This is the bottom flange of one floor-beam length under a cutting machine's rail; 100 are needed a year. Measured from the near end of the beam's top, an upright web 5 mm thick and 160 mm high stands on its centreline, and the web's lower edge runs from 125 to 3,350 mm. Three feet, each 60 mm long and 200 mm across, are joined underneath at 910, 1,860 and 2,810 mm. The end beyond the first foot overhangs, and with two gantries parked there the beam bends with 600 N m at that foot. The hall is dry but dusty, and people handle the ends during erection.

The flange only has to follow the web's lower edge and cover the feet, so it is a plain flat: 200 mm wide like the feet, and 3,350 − 125 = 3,225 mm long. It is S235, which welds readily to web and feet, sawn square from stock and painted after welding.

Strength asks very little. With 8 mm flanges above and below the 160 mm web, their centres are 168 mm apart, so 600 N m puts 600 / 0.168 = 3.6 kN into the flange. Over 200 × 8 mm that is about 2 MPa.

There are no holes, because web and feet are welded on. The edges of both sawn ends are broken by 0.3 mm for the hands that lift the beam.

CAD program (CadQuery, mm):

```python
"""Short flange."""

import cadquery as cq

EDGE_BREAK = 0.3  # on the sawn ends, which a hand meets: the piece is too large to tumble, so they are brushed by hand
FLANGE_W = 200
FLANGE_T = 8
BASE_L = 3350
COPE = 125  # the left beam's near end is cut back underneath


def break_ends(bar):
    """Both sawn ends of a bar that lies along y."""
    return bar.faces("<Y or >Y").edges().chamfer(EDGE_BREAK)


start = COPE

flange = cq.Workplane("XY", origin=(0, start, 0)).box(
    FLANGE_W, BASE_L - start, FLANGE_T, centered=(True, False, False)
)

result = break_ends(flange)
```
